- A moulded control bezel sits in an opening in a sheet-steel fascia. This part holds its right side from behind and keeps a sponge seal squeezed under its rim.
- Datum: midway between the ends of two bezel bosses, 56 mm apart vertically. Each is 6 mm across, with a pilot for a 2.9 mm tapping screw driven from behind.
- The bosses' end plane leans back 8° from the fascia. Measured square to that plane, the fascia's inner face is 16.3 mm in front of the datum, more above it and less below.
- Outward from the datum: the fascia's opening ends at 6 mm, and the bezel's rim bears on the front from 9.8 to 12 mm.
- Inward, a circuit board's edge is 6 mm away.
- Load: 25 N, half of a 50 N pull on the bezel.
- Dry, indoors; 1,000 a year.

An angle bracket does this: a flange screwed to the bosses and a leg that reaches forward to the fascia. It is laser-cut and folded once from 1.21 mm galvanised steel, which needs no paint behind the panel.

The leg's outer face is 12 mm from the screws, so it presses directly behind the bezel's rim. The fascia is pinched between the two, which keeps the seal beside them squeezed.

Because the bosses lean 8°, the leg's end is cut at that angle. It grows from 11.8 mm at the bottom to 20.9 mm at the top and bears along its whole 65 mm.

The flange runs 4.5 mm inward of the screws, which leaves 1.5 mm to the board's edge.

At the screw line, 25 N × 11.4 mm on a section 58 mm wide gives 20 MPa, far below yield. The holes are 3.4 mm for the 2.9 mm screws.

CAD program (CadQuery, mm):

```python
"""Right bezel clamp, drawn lying on its flange: from the datum, Z points forward to the fascia, Y up and X outward."""

from math import cos, radians, sin
import cadquery as cq

PANEL_T = 1.21
CLEAR_M3 = 3.4
BEZEL_RIM = 8.5
WELL_HALF = 61.5
FACE_TILT = 8
FACE_DEPTH = 6
CLAMP_SEAT = -11.5
CLAMP_U, CLAMP_V, CLAMP_EDGE = 58, 28, 4.5

# its leg bears on the fascia, behind the bezel's rim
leg = WELL_HALF + BEZEL_RIM - CLAMP_U
tilt = radians(FACE_TILT)
seat = cq.Plane(
    origin=(0, 0, (FACE_DEPTH - PANEL_T) / cos(tilt) - CLAMP_SEAT),
    xDir=(1, 0, 0),
    normal=(0, -sin(tilt), cos(tilt)),
)

# bent sheet, with an inside radius of one thickness
part = (
    cq.Workplane("XZ")
    .moveTo(-CLAMP_EDGE, -PANEL_T)
    .lineTo(leg - 2 * PANEL_T, -PANEL_T)
    .tangentArcPoint((leg, PANEL_T), relative=False)
    .lineTo(leg, -2 * CLAMP_SEAT)
    .lineTo(leg - PANEL_T, -2 * CLAMP_SEAT)
    .lineTo(leg - PANEL_T, PANEL_T)
    .tangentArcPoint((leg - 2 * PANEL_T, 0), relative=False)
    .lineTo(-CLAMP_EDGE, 0)
    .close()
    .extrude(CLAMP_V + CLAMP_EDGE, both=True)
)

# the leg's end follows the fascia's inner face, which is 8 degrees off the flange
part = part.cut(cq.Workplane(seat).rect(100, 100).extrude(50))

holes = (
    cq.Workplane("XY", origin=(0, 0, -3))
    .pushPoints([(0, -CLAMP_V), (0, CLAMP_V)])
    .circle(CLEAR_M3 / 2)
    .extrude(6)
)

result = part.cut(holes)
```
